This is the lower half of a mower's sealed camera head, which also holds the stop button. Datum: the axis of the lid's neck bore, at the joint with the upper housing; y to the rear, z up.

- Housing: up to 150 mm wide, y = -183 to 60, then a pod 84 mm wide at its end, y = 145. Its tongue, 1.5 × 1.4 mm, presses a 1.8 mm sealing cord.
- Lid: top at z = -10 from y = -66 back, deck under the front at -54. Neck bore 22.3 mm with a 22 × 2 mm O-ring. A cable coupling closes there; its upper half snaps into this part, in a 17 mm hole with a flat (16 mm across it), and latches behind a 6 mm wall. Fixing holes at (±28, -36) and (±25, 37), in bosses that rise to z = -7; a fifth boss, at (0, 119), bears the pod and carries the lid's sprue. Round the bosses lies the hood's 3 mm floor, with a gutter under the button's room.
- Heat sink: 104 × 98 mm, centred at y = -122, fins outside, on foam squeezed to 1.6 mm.
- Stop button: centred at y = 119, stroke 6 mm, underside of its brim at z = 30 when released. Two 3.8 mm guide pins at x = ±18, with 8 mm springs. Rain enters round it. Two Hall sensors feel its magnet, 8 × 5 mm at (0, 106) and z = 5 to 10 when released, through a wall, and must stay dry.
- IP66, sun, 40 °C. 20,000 yearly.

One moulded tray in PC-ABS, tough and dyed dark against the sun, combines the floor, seal groove and mounts. It is 33 mm deep in front, for the heat sink and electronics, and only 7 mm deep behind, where it passes over the lid.

The floor is 3 mm thick and the sealed room's wall 4.3 mm, to hold a groove 2.3 mm wide and 2.8 mm deep. With the tongue in it, 1.4 mm is left for the 1.8 mm cord, a squeeze of 22 %. Eight screws enter from below inside the seal, so they seal under their heads. The four fixing screws come from above and pierce the sealed room's floor too, so they need the same.

An opening of 90 × 84 mm lets the fins through and leaves a 7 mm ledge for the foam. The neck is a 22 mm spigot with a tapered tip that spares the O-ring.

A bulkhead splits off the button's room. Two 6 mm drains and open guide sleeves let its rain out. The sensors stand on posts on the dry side. Two ribs reach z = 24 and end the button's stroke after 6 mm.

CAD program (CadQuery, mm):

```python
"""Head base. The origin lies 98 mm behind the brief's datum and 276 mm below it; the axes point the same way."""

import math
import cadquery as cq

STOP_TRAVEL = 6
CLEAR4 = 4.4
BOSS4 = 8
WELL4 = 9
PILOT3 = 2.4
BOSS3 = 6
PILOT2 = 1.8
WALL = 3  # structural mouldings
SKIN = 2.5  # radius of the outer edges
GATE_POCKET_D, GATE_POCKET = 5.5, 0.8  # room for the stub of a neighbour's sprue
GASKET = 1.6
HEAD_FRONT, HEAD_STEP, HEAD_BACK, POD_BACK = -281, -160, -38, 47
HEAD_PLAN = [(66, HEAD_FRONT, 5), (75, HEAD_FRONT + 9, 5), (73, HEAD_STEP, 300), (62, HEAD_BACK, 6)]
POD_PLAN = [(50, HEAD_BACK - 22, 5), (42, POD_BACK, 12)]
HEAD_LOW, HEAD_FLOOR, HEAD_SEAM, POD_TOP = 243, 269, 276, 311
BULKHEAD_Y = 0.5  # the sealed room ends here, ahead of the stop button
HEAD_RIM, HEAD_LIP, HEAD_GROOVE = 4.3, 1, 2.8  # wall of the base, the lips beside its groove, and depth of the groove
HEAD_MOUNTS, MOUNT_SEAT = [(28, -134), (25, -61)], 279  # screws from above, through wells in the upper housing
HEAD_SCREWS, BACK_SCREWS = [(60, -258), (60, -182)], [(53, -80)]
POD_SCREWS = [(34, -18)]
NECK_Y = -98
NECK_D = 22
NECK_BORE = 17
NECK_LOW = 259
NECK_FLAT, NECK_GRIP = 16, 6  # across the flat of the coupling's keyed hole, and the wall that it latches behind
STOP_Y = 21
STOP_PINS = [(18, STOP_Y)]
STOP_SEAT, STOP_REST_X = 294, 32  # seat of the springs, and the ribs that end the stroke
STOP_SENSOR_SCREWS = [(13.5, -7, 285)]
POD_DRAINS = [(0, 10), (0, 36)]
DRAIN_D = 6
SINK_Y, SINK_W, SINK_L = -220, 104, 98
SINK_Z = HEAD_LOW + WALL + GASKET
SINK_SCREWS = [(46, SINK_Y - 43), (46, SINK_Y + 43)]


def both(points):
    """Each place and its twin across the middle plane."""
    return [(side * p[0], *p[1:]) for p in points for side in (1, -1)]


def whole(half):
    """A symmetric outline from its half on the +x side, given from front to back."""
    return [*half, *((-p[0], *p[1:]) for p in reversed(half))]


def outline(corners, z=0, grow=0, plane="XY"):
    """A closed wire through corners (x, y, radius), moved outward by grow."""
    points = [cq.Vector(c[0], c[1], 0) for c in corners]
    turn = math.copysign(1, sum(a.x * b.y - b.x * a.y for a, b in zip(points, points[1:] + points[:1])))
    runs = []
    for k, corner in enumerate(corners):
        come, go = (points[k] - points[k - 1]).normalized(), (points[(k + 1) % len(points)] - points[k]).normalized()
        bend = math.atan2(come.cross(go).z, come.dot(go))
        out = cq.Vector(come.y + go.y, -come.x - go.x, 0).normalized() * turn
        convex = math.copysign(1, bend * turn)
        at = points[k] + out * (grow / math.cos(bend / 2))
        if len(corner) > 2 and corner[2]:
            radius = max(corner[2] + convex * grow, 0.4)
            leg = radius * math.tan(abs(bend) / 2)
            runs.append((at - come * leg, at - out * (convex * radius * (1 / math.cos(bend / 2) - 1)), at + go * leg))
        else:
            runs.append((at,))
    path = cq.Workplane(plane).workplane(offset=z).moveTo(runs[0][0].x, runs[0][0].y)
    for k, run in enumerate(runs):
        if k:
            path = path.lineTo(run[0].x, run[0].y)
        if len(run) > 1:
            path = path.threePointArc((run[1].x, run[1].y), (run[2].x, run[2].y))
    return path.close()


def lean(height, draft):
    return abs(height) * math.tan(math.radians(draft))


def prism(corners, z0, z1, draft=0, grow=0):
    """The outline at z0, extruded to z1; it narrows on the way by the draft."""
    start = outline(corners, z0, grow)
    if not draft:
        return start.extrude(z1 - z0)
    end = outline(corners, z1, grow - lean(z1 - z0, draft))
    return cq.Workplane(obj=cq.Solid.makeLoft([start.val(), end.val()], True))


def across(corners, x0=-250, x1=250, grow=0):
    """A side view (y, z, radius), extruded along x."""
    return outline(corners, x0, grow, "YZ").extrude(x1 - x0)


def peg(at, d, z0, z1, draft=0):
    """A round boss, pin or hole, d across at z0; it narrows toward z1 by the draft."""
    base_point, way = cq.Vector(at[0], at[1], z0), cq.Vector(0, 0, z1 - z0)
    if not draft:
        return cq.Solid.makeCylinder(d / 2, abs(z1 - z0), base_point, way)
    return cq.Solid.makeCone(d / 2, d / 2 - lean(z1 - z0, draft), abs(z1 - z0), base_point, way)


def pegs(places, d, z0, z1, draft=0):
    return cq.Workplane("XY").newObject([peg(at, d, z0, z1, draft) for at in places])


def pilots(places, d, z0, z1):
    """Cored holes for thread-forming screws, d across at the mouth."""
    return pegs(places, d, z0, z1, 0.55)


def web(a, b, thick, z0, z1, draft=0.6):
    """A rib from a to b, that thick at z0."""
    way = cq.Vector(b[0] - a[0], b[1] - a[1], 0).normalized() * (thick / 2)
    return prism([(p[0] + s * way.y, p[1] - s * way.x) for p, s in ((a, 1), (b, 1), (b, -1), (a, -1))], z0, z1, draft)


def creases(shape, hollow=True):
    """The sharp inside corners of a solid, or else its sharp outside edges."""
    solid, found = shape.solids().val(), []
    for edge in solid.Edges():
        faces = edge.ancestors(solid, "Face").Faces()
        middle = edge.positionAt(0.5)
        first, second = faces[0].normalAt(middle).normalized(), faces[-1].normalAt(middle).normalized()
        # a step out of one face and back behind the other stays in the material only at an inside corner
        if math.degrees(first.getAngle(second)) > 20 and solid.isInside(middle + (first - second) * 0.05) == hollow:
            found.append(edge)
    return found


def pod_side(y):
    """The point of the pod's side at y."""
    (x0, y0, _), (x1, y1, _) = POD_PLAN
    return x0 + (x1 - x0) * (y - y0) / (y1 - y0), y


def head_plan(waist=3):
    """Head and stop pod together; waist is the radius between them."""
    return whole([*HEAD_PLAN, (*pod_side(HEAD_BACK), waist), POD_PLAN[1]])


def sealed_plan(least=5):
    """The head and the front of the pod, which share one sealed room; least is the smallest radius of its outer corners."""
    return whole([*((x, y, max(radius, least)) for x, y, radius in HEAD_PLAN), (*pod_side(HEAD_BACK), 3), (*pod_side(BULKHEAD_Y), least)])


def seal_band(width, z0, z1):
    """A band along the middle of the base's rim."""
    inner = prism(sealed_plan(), z0, z1, 0, (-width - HEAD_RIM) / 2)
    return prism(sealed_plan(), z0, z1, 0, (width - HEAD_RIM) / 2).cut(inner)


def head_tray(inset, plan=None, side=None):
    """The head's base, or a room inside it: deep in front, shallow behind. side: its wall, if that differs from the floor."""
    step = across([(HEAD_STEP - 6.5, HEAD_LOW - 5), (HEAD_STEP - 5.8, HEAD_FLOOR, WALL / 2), (80, HEAD_FLOOR), (80, HEAD_LOW - 5)], grow=inset)
    return prism(plan or head_plan(), HEAD_SEAM, HEAD_LOW + inset, 1, -(side or inset)).cut(step)


def sink_opening():
    return (
        cq.Workplane("XY", origin=(0, SINK_Y, HEAD_LOW))
        .rect(SINK_W - 14, SINK_L - 14)
        .extrude(WALL)
        .edges("|Z")
        .fillet(17)
    )


def neck_hole():
    """A round with one flat toward +x; NECK_FLAT is measured across it."""
    x = NECK_FLAT - NECK_BORE / 2
    y = math.sqrt((NECK_BORE / 2) ** 2 - x**2)
    return (
        cq.Workplane("XY", origin=(0, NECK_Y, NECK_LOW))
        .moveTo(x, -y)
        .lineTo(x, y)
        .threePointArc((-NECK_BORE / 2, 0), (x, -y))
        .close()
        .extrude(NECK_GRIP)
    )


floor, deep, neck = HEAD_FLOOR + WALL, HEAD_LOW + WALL, (0, NECK_Y)
screws, sensors, sensor_z = both(HEAD_SCREWS + BACK_SCREWS + POD_SCREWS), both(STOP_SENSOR_SCREWS), STOP_SENSOR_SCREWS[0][2]
drained = whole([(*pod_side(BULKHEAD_Y - WALL), 5), POD_PLAN[1]])

base = head_tray(0)
edges = [edge for edge in creases(base, hollow=False) if edge.positionAt(0.5).z < HEAD_SEAM - 0.01]
base = base.newObject(edges).fillet(SKIN)
base = base.cut(head_tray(WALL, sealed_plan(HEAD_RIM + 2), HEAD_RIM)).cut(head_tray(WALL, drained))
base = base.newObject(creases(base)).fillet(WALL / 2)
base = base.cut(seal_band(HEAD_RIM - 2 * HEAD_LIP, HEAD_SEAM - HEAD_GROOVE, HEAD_SEAM))

rest = web((STOP_REST_X, STOP_Y - 5), (STOP_REST_X, STOP_Y + 5), 2.4, floor, POD_TOP - WALL - 2 - STOP_TRAVEL)
base = (
    base.union(pegs(both(HEAD_SCREWS), WELL4 + 4, HEAD_SEAM, deep, -0.5))
    .union(pegs(both(BACK_SCREWS + POD_SCREWS), WELL4 + 4, HEAD_SEAM, floor, -0.5))
    .union(pegs(both(HEAD_MOUNTS), BOSS4 + 1.5, floor, MOUNT_SEAT, 1))
    .union(pegs(both(STOP_PINS), 9, floor, STOP_SEAT, 0.5))
    .union(rest)
    .union(rest.mirror("YZ"))
    .union(pegs(sensors, BOSS3 - 0.5, floor, sensor_z, 0.5))
)
for at in sensors:
    base = base.union(web(at, (at[0], BULKHEAD_Y - HEAD_RIM + 0.5), 4, floor, HEAD_SEAM - 0.5))
base = (
    base.union(peg(neck, NECK_D, HEAD_FLOOR, NECK_LOW + 2.5))
    .union(peg(neck, NECK_D, NECK_LOW + 2.5, NECK_LOW, 15))  # its lead-in spares the O-ring
    .union(pegs(both(SINK_SCREWS), BOSS3, HEAD_LOW, HEAD_LOW - 7, 1))
    .union(pegs(both(SINK_SCREWS), 5.4, deep, SINK_Z))
)

base = (
    base.cut(pegs(screws, WELL4 - 0.4, HEAD_SEAM - WALL, HEAD_LOW - 1, -0.5))
    .cut(pegs(screws, CLEAR4, HEAD_SEAM - WALL, HEAD_SEAM))
    .cut(pegs(both(HEAD_MOUNTS), CLEAR4 - 0.2, HEAD_FLOOR, MOUNT_SEAT, -0.6))
    .cut(pegs(POD_DRAINS, DRAIN_D, HEAD_FLOOR, floor))
    .cut(peg((0, STOP_Y), GATE_POCKET_D, HEAD_FLOOR, HEAD_FLOOR + GATE_POCKET, 10))  # over the lid's sprue
    .cut(pegs(both(STOP_PINS), 4.1, HEAD_FLOOR, STOP_SEAT, -0.5))  # the guides are open below
    .cut(pilots(both(SINK_SCREWS), PILOT3, SINK_Z, HEAD_LOW - 5))
    .cut(pilots(sensors, PILOT2, sensor_z, floor))
    .cut(neck_hole())
    .cut(peg(neck, NECK_BORE + 1.2, NECK_LOW + NECK_GRIP, floor, -1))
    .cut(sink_opening())
)

result = base
```
